- Drives the output gear of a small servo, and is the most heavily loaded pinion in it.
- Datum: top face of the gear below it on the same pin, on which it stands; z up, mm.
- Pin: fixed, hardened, 1.99 across. The housing's ceiling is at z = 6.15; 0.15 of end float is wanted.
- Output gear: 31 teeth, module 0.4, shifted in by 0.5, axis 8.2 away, teeth from z = 0.25 to 3.45. Reduction 3.1.
- A hardened wheel 1.6 thick is pressed on from above and must lie at z = 3.9 to 5.5.
- Torque at stall 0.28 N m, which after friction puts 134 N on the output gear's teeth; visitors may jam the servo daily.
- About 235 rpm, greased at each service.
- 3,000 a year.

Tooth load settles the material. 134 N on a face 3.2 mm wide at module 0.4 bends a tooth by about 300 MPa (form factor 0.35), and the flanks are pressed far harder. So it's 16MnCr5, turned, reamed, hobbed and case-hardened.

31 teeth over 3.1 leaves 10 here. Shifting them out by 0.5 avoids undercut, thickens their roots and leaves 0.7 mm of metal round the 2 mm bore.

The teeth run full height from z = 0.25 to 3.9, past the whole width of the output gear. Above that their tips drop from 5.1 to 4.5 mm and form the wheel's seat, with a shoulder that sets its height. Torque comes in through the teeth of that seat. It is ground after hardening, since its press fit is only 0.02 mm.

Overall length is 6 mm, which leaves the 0.15 mm float. Collars 2.7 mm across rub at both ends. Hardening may move the bore, so it is lapped with the wheel in place.

The part in CadQuery (millimetres):

```python
"""Third pinion."""

import math
import cadquery as cq

DECK = 16.6
LEAD_IN = 0.15
SEAT_LEAD_IN = 0.3
MODULE, LAST_MODULE = 0.3, 0.4  # the three fast stages take the finest hob
BACKLASH = {MODULE: 0.01, LAST_MODULE: 0.015}  # off the teeth of the pinions and the output gear
PRESSURE_ANGLE, SHIFT, TIP_TRIM, ROOT_ROUND = 20, 0.5, 0.1, 0.3  # pinions are shifted out, wheels as far in
PINION_Z = {1: 11, 2: 9, 3: 10}
PINION_M = {1: MODULE, 2: MODULE, 3: LAST_MODULE}
BRIDGE_TOP = 20
CEILING, END_FLOAT = 26.2, 0.15  # gears that overlap stand 0.35 or more apart, and 0.2 at the end of their float
GEAR_FOOT = {1: DECK, 2: BRIDGE_TOP, 3: 20.05}
PINION_L = {1: GEAR_FOOT[3] - DECK, 2: CEILING - END_FLOAT - GEAR_FOOT[2], 3: CEILING - END_FLOAT - GEAR_FOOT[3]}
COLLAR_WALL, COLLARS = 0.35, {1: (0.15, 0.15), 2: (0.1, 0.25), 3: (0.25, 0.5)}  # thrust collars below and above
SEAT_L = {1: 1.4, 2: 1.8, 3: 1.6}
SEAT_STEP = {1: 0.4, 2: 0.4, 3: 0.6}
MIDDLE_BORE = 2
OUTER_BORE = 1.5
BORE_D = {1: MIDDLE_BORE, 2: OUTER_BORE, 3: MIDDLE_BORE}


def polar(radius, angle):
    return radius * math.cos(angle), radius * math.sin(angle)


def tip_d(teeth, shift, module):
    return module * (teeth + 2 + 2 * shift) - (TIP_TRIM if shift > 0 else 0)


def root_d(teeth, shift, module):
    return module * (teeth - 2.5 + 2 * shift)


def pinion_d(n):
    return tip_d(PINION_Z[n], SHIFT, PINION_M[n])


def seat_d(n):
    return pinion_d(n) - SEAT_STEP[n]


def gear_outline(teeth, shift, module, outside):
    """Involute teeth, the first on +x."""
    pressure = math.radians(PRESSURE_ANGLE)
    tip, root = outside / 2, root_d(teeth, shift, module) / 2
    base = module * teeth / 2 * math.cos(pressure)
    thickness = module * (math.pi / 2 + 2 * shift * math.tan(pressure)) - BACKLASH[module]

    def half_angle(radius):
        roll = math.acos(min(1, base / radius))
        return thickness / (module * teeth) + math.tan(pressure) - pressure - math.tan(roll) + roll

    bottom = root + ROOT_ROUND * module
    flank = [(r, half_angle(r)) for r in (base + (tip - base) * (k / 4) ** 1.5 for k in range(5))]
    foot, land, pitch = flank[0][1], flank[-1][1], 2 * math.pi / teeth
    outline = cq.Workplane("XY").moveTo(*polar(bottom, -foot))
    for middle in (k * pitch for k in range(teeth)):
        rising = [polar(r, middle - angle) for r, angle in flank]
        falling = [polar(r, middle + angle) for r, angle in reversed(flank)]
        outline = (
            outline.lineTo(*rising[0])
            .spline(rising[1:], includeCurrent=True)
            .threePointArc(polar(tip, middle), falling[0])
            .spline(falling[1:], includeCurrent=True)
            .lineTo(*polar(bottom, middle + foot))
            .threePointArc(polar(root, middle + pitch / 2), polar(bottom, middle + pitch - foot))
        )
    return outline.close()


def pinion_blank(n):
    """(radius, length) from the end that takes the wheel: collar, seat with its lead-in, teeth, collar."""
    first, last = COLLARS[n][::-1] if n == 3 else COLLARS[n]
    collar, seat, tip, end = BORE_D[n] / 2 + COLLAR_WALL, seat_d(n) / 2, pinion_d(n) / 2, PINION_L[n]
    return [(collar, 0), (collar, first), (seat - SEAT_LEAD_IN, first), (seat, first + SEAT_LEAD_IN), (seat, first + SEAT_L[n]), (tip, first + SEAT_L[n]),
            (tip, end - last), (collar, end - last), (collar, end)]


n = 3

teeth = gear_outline(PINION_Z[n], SHIFT, PINION_M[n], pinion_d(n) + TIP_TRIM / 2).extrude(PINION_L[n])
bore = BORE_D[n] / 2
profile = [
    (bore, LEAD_IN),
    (bore + LEAD_IN, 0),
    *pinion_blank(n),
    (bore + LEAD_IN, PINION_L[n]),
    (bore, PINION_L[n] - LEAD_IN),
]
gear = (
    cq.Workplane("XZ")
    .polyline([(r, PINION_L[n] - z) for r, z in profile])
    .close()
    .revolve(360, (0, 0), (0, 1))
    .intersect(teeth)
)

result = gear
```
